- Holds a sensor that looks down at the edge of a cardboard sheet under a vacuum head.
- Datum: the end of a head beam, its inner side face, and the level of the suction cups' lips.
- Beam: side face from 90 to 130 mm up. M6 through bolts 45 and 160 mm in from its end, 110 mm up.
- Sensor: M12, upright, 11 mm beyond the beam's end and 38 mm out from the side face, with its seat 136 mm up.
- The sheet ends 30 mm beyond the beam.
- The cups can be pushed in by 25 mm. Nothing may then come closer than 10 mm to the load.
- Every gram is lifted on each cycle; the sensor weighs 30 g.
- 40 a year.

The sensor sits past the end of the beam, so the bracket has to run along the side face and reach out beyond it. An upright plate 250 mm long does that and is held by both M6 bolts. A 36 mm wide tab folded off its top edge carries the sensor in a 12.5 mm hole, 19 mm inside the sheet's edge.

Aluminium 5052 keeps the weight down and takes a bend. In 6 mm plate the inside radius is 10 mm. The plate is laser cut, and 24 holes of 12 mm take out a further 44 g.

The lower edge hangs 40 mm above the cup lips. With the cups pushed in by 25 mm it is still 15 mm clear of the load. The corners are rounded, and the piece is powder coated.

CAD program (FreeCAD, mm):

```python
"""Feeler bracket. A perforated plate on the side of a beam; its tab holds the sheet sensor.
x = 0 is the beam's inner side face, y = 0 the middle of its length and z = 0 the floor: the beam's end is at y = -570, the cups' lips are at z = 1530."""

import math

import FreeCAD as App
import Part
from FreeCAD import Vector

PLATE = 6
PLATE_BEND = 10  # inside radius in 6 mm plate
CLEAR = {4: 4.5, 5: 5.5, 6: 6.6, 8: 9, 10: 11, 12: 13.5}  # ISO 273 medium
SENSOR_HOLE = 12.5
BAR = 40
BAR_Z = 1620
BAR_TOP = BAR_Z + BAR
CUP_Y = 525
FEELER_YS, FEELER_Z, FEELER_END = (-CUP_Y, -410), 1570, -640  # it stays 15 above the load when the cups are pushed right in
X = Vector(1, 0, 0)
Z = Vector(0, 0, 1)


def pierce(shape, normal, d, points, reach):
    """Holes that reach so far to both sides of the points' plane."""
    return shape.cut([Part.makeCylinder(d / 2, 2 * reach, p - normal * reach, normal) for p in points])


def fold(at, out, up, width, height, t, radius):
    """A square bend and its flange. at: the middle of the edge, on the outer face; the flange's outside lies one outer radius further out."""
    inner = radius
    outer = inner + t
    along = out.cross(up)
    start = at - along * (width / 2)

    def point(u, v):
        return start + out * u + up * v

    def bend(r):
        k = r * math.sqrt(0.5)
        return Part.Arc(point(0, outer - r), point(k, outer - k), point(r, outer)).toShape()

    flange = Part.makePolygon([point(outer, outer), point(outer, height), point(inner, height), point(inner, outer)])
    foot = Part.makeLine(point(0, t), point(0, 0))
    section = Part.Wire([bend(outer)] + flange.Edges + [bend(inner), foot])
    return Part.Face(section).extrude(along * width)


FEELER_SENSOR, FEELER_FOOT = (-38, -581), BAR_TOP + 6  # the sensor, and the underside of its tab

t, top, rear = PLATE, FEELER_FOOT - PLATE_BEND, FEELER_YS[1] + 20
bracket = Part.makeBox(t, rear - FEELER_END, top - FEELER_Z, Vector(-t, FEELER_END, FEELER_Z))
bracket = bracket.makeFillet(5, [e for e in bracket.Edges if abs(e.Length - t) < 1e-6])
bracket = bracket.fuse(fold(Vector(0, FEELER_SENSOR[1], top), Z, -X, 36, 56, t, PLATE_BEND)).removeSplitter()
bracket = pierce(bracket, X, CLEAR[6], [Vector(0, y, BAR_Z + BAR / 2) for y in FEELER_YS], t)
bracket = pierce(bracket, X, 12, [Vector(0, rear - 19 - 18 * k, FEELER_Z + 12 + 18 * row) for k in range(8) for row in range(3)], t)
bracket = pierce(bracket, Z, SENSOR_HOLE, [Vector(*FEELER_SENSOR, FEELER_FOOT)], t)

result = bracket
Part.show(result)
```
